A drag chain brings cables and hoses to a machine's moving gantry. Its moving end hangs under this part, which also closes the foot of an upright sheet-metal duct through which the lines climb.

Datum: the line of the chain bracket's two screws (x = 0, counted forward), the lane's middle (y = 0) and the bracket's top (z = 0).
- The M6 screws come from below at y = ±45.5.
- The bracket and its tie comb reach forward to x = 55; from there the lines turn upward.
- The duct, of 2 mm steel, stands on the part from x = 137 to 253 and is 160 wide. It is open toward the rear and will be welded on.
- The chain is pinned to the bracket at x = -25, z = -25. There it hangs on with up to 100 N, lines included, and pulls with up to 150 N along x, reversing at every move.
- Fixed cladding runs at y = -100, and at y = -90 near the rear end of travel.
- 120 machines a year, one in each.

Everything here lies in one plane, so a flat laser-cut plate does it, tapped and then welded under the duct. No bend is needed.

The plate is 288 x 160 mm, as wide as the duct, and leaves 20 mm to the cladding, 10 mm at the rear end of travel. A window of 175 x 120 mm with rounded corners starts 10 mm ahead of the tie comb and runs on into the duct, so the lines can turn upward in an easy curve.

The window leaves a strip of only 20 mm on each side, and these set the thickness. The chain's 100 N hangs 162 mm behind the duct, and its 150 N pull acts 28 mm below the plate's middle. At 6 mm thick the two strips see 85 MPa; at 2 mm it would be over 700. The 6 mm also gives the M6 screws a full diameter of thread, so no loose nuts are needed above the chain.

The part in OpenSCAD (millimetres):

```openscad
// Riser foot, drawn in the machine's coordinates: the brief's datum lies at x = -1625, y = 1230, z = 638.
// x runs forward and z up, as in the brief. The "Y" chain is named after the machine's Y axis, which moves along x.

$fn = 96;

T = 2;  // sheet of all covers, bent at an inside radius of T
LONG_R = 5;  // inside radius of bends over 2.2 m long
TRAY_X = [-1495, -1365];
STRAP_T = 6;
LINK_H = 50;
LINK_WALL = 7.5;
CHAIN_END_L = 50;
Y_CHAIN_W = 135;
Y_CHAIN_R = 200;
Y_CHAIN_X = -3080;
Y_CHAIN_RUNS = [309, 1480];
Y_TRAY_Y = [1150, 1310];
Y_TRAY_Z = [185, 245];
Y_LANE = (Y_TRAY_Y[0] + Y_TRAY_Y[1]) / 2;
Y_FLOOR = Y_TRAY_Z[0] + T;
RISER_X = [TRAY_X[0] + LONG_R + T, TRAY_X[1] - LONG_R - T];
RISER_Z = Y_FLOOR + 2 * Y_CHAIN_R + LINK_H + 1 + STRAP_T;
SIDES = [-1, 1];  // near, far
eps = 0.01;

span = [RISER_Z - STRAP_T, RISER_Z];
end = Y_CHAIN_X + Y_CHAIN_RUNS[1];

// The end bracket's screws, in its upper wall
Y_CHAIN_SCREWS = [
    for (s = SIDES) [
        end - CHAIN_END_L / 2,
        Y_LANE + s * (Y_CHAIN_W / 2 - 22),
        Y_FLOOR + 1 + LINK_H + 2 * Y_CHAIN_R - LINK_WALL
    ]
];

module block(xs, ys, zs) {
    translate([xs[0], ys[0], zs[0]])
        cube([xs[1] - xs[0], ys[1] - ys[0], zs[1] - zs[0]]);
}

module oblong(us, vs, radius) {
    translate([us[0] + radius, vs[0] + radius])
        offset(r = radius)
            square([us[1] - us[0] - 2 * radius, vs[1] - vs[0] - 2 * radius]);
}

// Holes that rise from the screws' seats
module drill(places, d, depth) {
    for (p = places)
        translate(p)
            cylinder(d = d, h = depth);
}

// leads the Y drag chain's moving end; the cables rise through its window
module foot() {
    difference() {
        block([end - 60, RISER_X[1]], Y_TRAY_Y, span);
        translate([0, 0, span[0] - eps])
            linear_extrude(height = STRAP_T + 2 * eps)
                oblong([end + 40, TRAY_X[1] - 20], [Y_LANE - 60, Y_LANE + 60], 15);
        drill(Y_CHAIN_SCREWS, 6, 20);
    }
}

foot();
```
